Grass is cut by three small knives that swing freely under a spinning disc. An owner replaces them at home, so they should be cheap and last as long as possible.

- Pivot: a screw with a 6 mm shoulder, 93 mm from the disc's axis, with 1.0 mm between its head and the washer above.
- The three together must cut a circle 240 mm across.
- 2,900 rpm, one direction; the tips run at 36 m/s.
- They hit twigs and small stones, and must be able to fold back. Fixed guards stand at radius 132.
- Wet grass and its acids.
- 30,000 a year with the mowers, and spares on top.

A thin flat knife is enough, because speed does the cutting. It is 35 × 18 × 0.6 mm, pierced and sheared from strip of its own width, then hardened and ground. Stainless 420 takes an edge and resists wet grass.

Two 6.4 mm holes lie 18 mm apart, symmetrically. From either of them the far end reaches 26.5 mm, so the corner runs at √(119.5² + 9²) = 119.8 mm from the axis, and the play in the hole makes it 120. When one edge is blunt, the owner turns the knife end for end and the other one leads, which doubles its life.

Both long sides are ground at 20° from the same face, so the cutting edges lie at the bottom. The knife weighs about 2.4 g and pulls with 22 N, or 6 MPa on the shoulder. At 0.6 mm thick it has 0.4 mm of room on its screw and folds back freely.

The model, in CadQuery:

```python
"""Blade. It swings about the origin, and points along x."""

import math
import cadquery as cq

blade, blade_hole, blade_pitch = (35, 18, 0.6), 6.4, 18  # the common 35 x 18 mower blade
blade_bevel = 20

long, wide, thick = blade
land = thick / math.tan(math.radians(blade_bevel))
knife = (
    cq.Workplane("YZ", origin=(blade_pitch / 2, 0, 0))
    .polyline([(-wide / 2, 0), (wide / 2, 0), (wide / 2 - land, thick), (-wide / 2 + land, thick)])
    .close()
    .extrude(long / 2, both=True)
)
holes = (
    cq.Workplane("XY")
    .pushPoints([(0, 0), (blade_pitch, 0)])
    .circle(blade_hole / 2)
    .extrude(2, both=True)
)

result = knife.cut(holes)
```
